This gear is the first reduction after the motor in a robot's wheel drive, and passes the motion on to a second wheel. It turns on a fixed 3 mm pin of unhardened steel, in grease, at up to 1,900 rpm. Along the pin, with z from the gearbox's joint plane, it has room from -0.2 to 9.9 mm.

Driving it: a brass pinion, 12 teeth, module 0.5, shift +0.35, axis 16.25 mm away, z 5.2 to 10.2. Driven by it: a nylon wheel, 48 teeth, module 0.6, shift -0.35, axis 18 mm away, z 0.3 to 4.9. Above that wheel, on the same axis, stands a 6.2 mm boss. All teeth have a 20° pressure angle.

The motor gives 9 mN m, and 30 mN m at its peak. The ratios must be 53:12 here and 4:1 to the next wheel. 4,000 a year.

Two ratios on one pin call for a compound gear: 53 teeth of module 0.5 above, 12 of module 0.6 below. Moulding them as one piece leaves no joint to slip. Acetal runs well on the steel pin, and wears less against the nylon wheel than against its own kind.

The small teeth are the weak point. At the motor's peak they carry 0.030 x 53/12 / 0.0036 = 37 N. On 4.6 mm of face, with the form factor 0.245 of an unshifted tooth, that is 54 MPa: fine for a moment, not for a long stall. In steady running it is 16 MPa. A shift of +0.35 avoids undercut and thickens their roots.

The large wheel is 4 mm wide, hollowed to a 2 mm web with a 1.6 mm rim, so it cools evenly and stays round. It clears the next wheel by 0.8 mm. The bore is cored from both ends, 3.1 mm in the middle.

The model, in CadQuery:

```python
"""First gear."""

from math import acos, cos, pi, radians, sin, tan
import cadquery as cq

DEEP_DRAFT = 0.6
STAGES = [(0.8, 54, 15), (0.6, 48, 12), (0.5, 53, 12)]  # module, wheel, pinion, from the axle on: 63.6 to 1
SHIFT, THINNING, GEAR_HUBS = 0.35, 0.06, (7.2, 7.4, 4.7)  # radius of each wheel's hub
PIN_D = 3
FIRST_Z = (0, 5.7, 9.7)


def teeth(module, count, shift, start, z0, z1):
    """An involute gear of 20 degrees from z0 to z1, with a tooth at the angle start."""
    pitch, pressure = module * count / 2, radians(20)
    base, tip, root = pitch * cos(pressure), pitch + module * (1 + shift), pitch - module * (1.25 - shift)
    foot = max(base, root)

    def flank(r, middle, side):
        roll = acos(min(base / r, 1))
        half = (module * (pi / 2 + 2 * shift * tan(pressure)) - THINNING) / 2 / pitch + tan(pressure) - pressure - tan(roll) + roll
        angle = radians(middle) + side * half
        return r * cos(angle), r * sin(angle)

    step = 360 / count
    outline = cq.Workplane("XY", origin=(0, 0, z0)).moveTo(*flank(foot, start, -1))
    for middle in (start + k * step for k in range(count)):
        outline = (
            outline.threePointArc(flank((foot + tip) / 2, middle, -1), flank(tip, middle, -1))
            .lineTo(*flank(tip, middle, 1))
            .threePointArc(flank((foot + tip) / 2, middle, 1), flank(foot, middle, 1))
        )
        if root < base:
            outline = outline.lineTo(*flank(root, middle, 1)).lineTo(*flank(root, middle + step, -1))
        outline = outline.lineTo(*flank(foot, middle + step, -1))
    return outline.close().extrude(z1 - z0)


def lean(height, draft):
    return abs(height) * tan(radians(draft))


def turned(*corners):
    """A section of (radius, z) corners revolved about Z."""
    return cq.Workplane("XZ").polyline(corners).close().revolve(360, (0, 0, 0), (0, 1, 0))


def gear_web(stage, z0, z1):
    """The hollows in both faces of a wheel, down to a web."""
    (module, count, _), hub = STAGES[stage], GEAR_HUBS[stage]
    rim, middle = module * (count / 2 - 1.6) - 1.6, (z0 + z1) / 2
    lower, upper = (
        turned((hub, face), (rim, face), (rim - 0.2, floor), (hub + 0.2, floor))
        for face, floor in ((z0, middle - 1), (z1, middle + 1))
    )
    return lower.add(upper).combine()


def running_bore(z0, z1):
    """A bore that runs on a pin, cored from both ends."""
    middle, waist = (z0 + z1) / 2, (PIN_D + 0.1) / 2
    mouth = waist + lean(middle - z0, DEEP_DRAFT)
    return turned((0, z0), (mouth, z0), (waist, middle), (mouth, z1), (0, z1))


stage = 2
foot, step, top = FIRST_Z

module, count, _ = STAGES[stage]
wheel = teeth(module, count, -SHIFT, 180 / count, step, top)

module, _, count = STAGES[stage - 1]
pinion = teeth(module, count, SHIFT, 180, foot, step)

result = wheel.cut(gear_web(stage, step, top)).union(pinion).cut(running_bore(foot, top))
```
